The rod links an air piston to the wedge that drives a gripper's jaws, pulling with up to 139 N and pushing with 161 N over a 7 mm stroke, twice a second. From its lower shoulder, the piston offers a 6 mm pilot 3 mm deep with an M4 thread 8.1 mm deep below it, and the wedge's shoulder face lies 19.3 mm up, with a 6 mm pilot 2.5 mm deep and an M3 thread 5.8 mm deep; between them the rod runs in a 5.8 x 1.5 mm O-ring in an 8.6 mm gland, and in a loose 6.05 mm bush. It is pushed through the seal lower end first, after being tightened into the wedge without any tool touching its running surface. Air may be dry or oiled, and we need 1,500 a year.

Dry or oiled air and a sliding seal call for a hard, rustproof surface. Stainless 420 is bought quenched and tempered, turned at both ends, induction-hardened between the studs and ground centreless.

The shank is 5.94 mm, so it enters both pilots freely and squeezes the O-ring by 11 per cent. Its lower end has a 15° ramp that opens the seal without cutting it. The M3 stud is 5 mm long and the M4 stud 7 mm, each with a 1.4 mm relief so that the shoulder seats. The weakest section is the 2.3 mm relief at the top: 139 N / 4.2 mm² is 33 MPa, on top of the preload, in steel that yields at 600 MPa.

A 2 mm hexagon socket in the end of the M4 stud tightens the rod into the wedge, so nothing grips the ground surface. The socket ends short of the relief.

The part in FreeCAD (millimetres):

```python
"""Rod. Origin on the lower shoulder."""

import FreeCAD as App
import Part
from FreeCAD import Vector
from math import cos, pi, radians, sin, tan

LEAD_IN = 0.3
DRILL_POINT = 140
BODY_H = 38
BORE_TOP = 26.8
GUIDE_H = 15.5
WEDGE_SUNK = 1
WEDGE_H = 12.7
WEDGE_PILOT = 2.5
ROD_D, ROD_PLAY, ROD_RAMP_ANGLE = 6, 0.06, 15
RELIEF_W = 1.4  # thread reliefs
TOP_M, TOP_STUD, TOP_RELIEF_D = 3, 5, 2.3
LOW_M, LOW_STUD, LOW_RELIEF_D = 4, 7, 3
KEY_AF, KEY_DEPTH, KEY_DRILL, KEY_SINK = 2, 2.5, 3.2, 2.4  # socket for an ISO 2936 key
BUSH_FLANGE_T = 0.8
PILOT_DEPTH = 3
WEDGE_Z = BODY_H + GUIDE_H - WEDGE_SUNK - WEDGE_H
BUSH_Z = BORE_TOP - BUSH_FLANGE_T
ROD_Z = BUSH_Z - PILOT_DEPTH
ROD_L = WEDGE_Z + WEDGE_PILOT - ROD_Z
ROD_RAMP_L = LEAD_IN / tan(radians(ROD_RAMP_ANGLE))


def point_length(d):
    return d / 2 / tan(radians(DRILL_POINT / 2))


r = (ROD_D - ROD_PLAY) / 2
top = ROD_L + TOP_STUD
top_chamfer = (TOP_M - TOP_RELIEF_D) / 2
low_chamfer = (LOW_M - LOW_RELIEF_D) / 2

# Half section as (radius, z), from the top down
profile = [
    # Stud with thread relief: M3 into the wedge
    (0, top),
    (TOP_M / 2 - top_chamfer, top),
    (TOP_M / 2, top - top_chamfer),
    (TOP_M / 2, ROD_L + RELIEF_W),
    (TOP_RELIEF_D / 2, ROD_L + RELIEF_W),
    (TOP_RELIEF_D / 2, ROD_L),
    (r - LEAD_IN, ROD_L),
    (r, ROD_L - LEAD_IN),
    # The lower end is ramped, as it goes through the seal
    (r, ROD_RAMP_L),
    (r - LEAD_IN, 0),
    # Stud with thread relief: M4 into the piston
    (LOW_RELIEF_D / 2, 0),
    (LOW_RELIEF_D / 2, -RELIEF_W),
    (LOW_M / 2, -RELIEF_W),
    (LOW_M / 2, -LOW_STUD + low_chamfer),
    (LOW_M / 2 - low_chamfer, -LOW_STUD),
    # Countersunk drill hole of the socket
    (KEY_SINK / 2, -LOW_STUD),
    (KEY_AF / 2, -LOW_STUD + (KEY_SINK - KEY_AF) / 2),
    (KEY_AF / 2, -LOW_STUD + KEY_DRILL),
    (0, -LOW_STUD + KEY_DRILL + point_length(KEY_AF)),
]
points = [Vector(x, 0, z) for x, z in profile]
section = Part.Face(Part.makePolygon(points + points[:1]))
rod = section.revolve(Vector(0, 0, 0), Vector(0, 0, 1), 360)

# Hexagon socket by which it is screwed into the wedge
key_r = KEY_AF / 2 / cos(pi / 6)
corners = [Vector(key_r * cos(i * pi / 3), key_r * sin(i * pi / 3), -LOW_STUD) for i in range(6)]
hexagon = Part.Face(Part.makePolygon(corners + corners[:1]))
rod = rod.cut(hexagon.extrude(Vector(0, 0, KEY_DEPTH)))

result = rod
Part.show(result)
```
